- Carries and centres the lower end of a stretch-film roll, and turns with it.
- Datum: the part's lower end, which runs on a flat steel plate; z up.
- Spindle: fixed, upright, 20 mm steel.
- Film roll: up to 16 kg, cardboard core of 76 mm bore, lowered on from above by hand. Its lower edge must stand at z = 14.
- Tube: an aluminium tube with a 26 mm seat, 20 mm deep, stands on this part at z = 50 and turns with it.
- Motion: up to about 130 rpm with the roll nearly empty; light drag is welcome.
- No grease may reach the film.
- 400 a year.

The part is a bearing, a seat and a guide at once. Acetal slides on steel without grease, so it can run straight on the spindle and the plate, and its slight drag keeps the roll from overrunning. At this number I turn it from a sawn billet; a mould for such thick sections would be slow to pay back and prone to sink marks.

The bore is 20.2 mm for a free fit. A 105 mm flange, 14 mm thick, carries the core's end. Sixteen kilograms on that ring press with only about 0.04 MPa. Its lower edge is bevelled.

Above the flange a 75.6 mm spigot centres the core with 0.4 mm of clearance. Its upper 12 mm taper to 63.6 mm, so a heavy roll finds its place without careful aiming.

On top, a nose of 26.1 mm diameter and 12 mm length presses into the tube's seat with 0.1 mm of interference. A small chamfer starts it.

CAD program (build123d, mm):

```python
"""Lower cone."""

import math
from build123d import *

SHAFT_D = 20
CORE_BORE = 76
CONE_D = 105
CONE_SEAT = 14
CONE_L = 50
CONE_NOSE = 12
TUBE_SEAT = 26
TUBE_PLUG = TUBE_SEAT + 0.1  # the nose is pressed into the tube's seat


def rounded_path(corners, closed=False):
    """Lines through corners (x, y) or (x, y, radius), with an arc in each corner that has a radius."""
    points, stops = [Vector(c[0], c[1]) for c in corners], []
    for i, (corner, here) in enumerate(zip(corners, points)):
        if len(corner) < 3 or not corner[2]:
            stops.append((here, None, here))
            continue
        back, on = (points[i - 1] - here).normalized(), (points[(i + 1) % len(points)] - here).normalized()
        half = math.acos(back.dot(on)) / 2
        run = corner[2] / math.tan(half)
        stops.append((here + back * run, here + (back + on).normalized() * corner[2] * (1 / math.sin(half) - 1), here + on * run))
    edges = []
    for i, (start, middle, end) in enumerate(stops):
        if middle is not None:
            edges.append(Edge.make_three_point_arc(start, middle, end))
        after = stops[(i + 1) % len(stops)][0]
        if (closed or i < len(stops) - 1) and (after - end).length > 1e-6:
            edges.append(Edge.make_line(end, after))
    return edges


def outline(*corners):
    """The face inside such corners."""
    turn = sum(a[0] * b[1] - a[1] * b[0] for a, b in zip(corners, corners[1:] + corners[:1]))
    return Face(Wire(rounded_path(corners if turn > 0 else corners[::-1], closed=True)))


def turned(*profile):
    """A solid of revolution about z, from (diameter, z) or (diameter, z, radius) round its half section."""
    return Solid.revolve(Plane.XZ * outline(*[(p[0] / 2, *p[1:]) for p in profile]), 360, Axis.Z)


def roll_cone(*rim):
    bore, spigot, end = SHAFT_D + 0.2, CORE_BORE - 0.4, CONE_L + CONE_NOSE
    with BuildPart() as cone:
        add(turned((bore, 0), *rim, (spigot, CONE_SEAT), (spigot, CONE_L - 12), (spigot - 12, CONE_L), (TUBE_PLUG, CONE_L), (TUBE_PLUG, end - 1), (TUBE_PLUG - 1, end), (bore, end)))
    return cone.part


result = roll_cone((CONE_D - 12, 0), (CONE_D, 6), (CONE_D, CONE_SEAT))
```
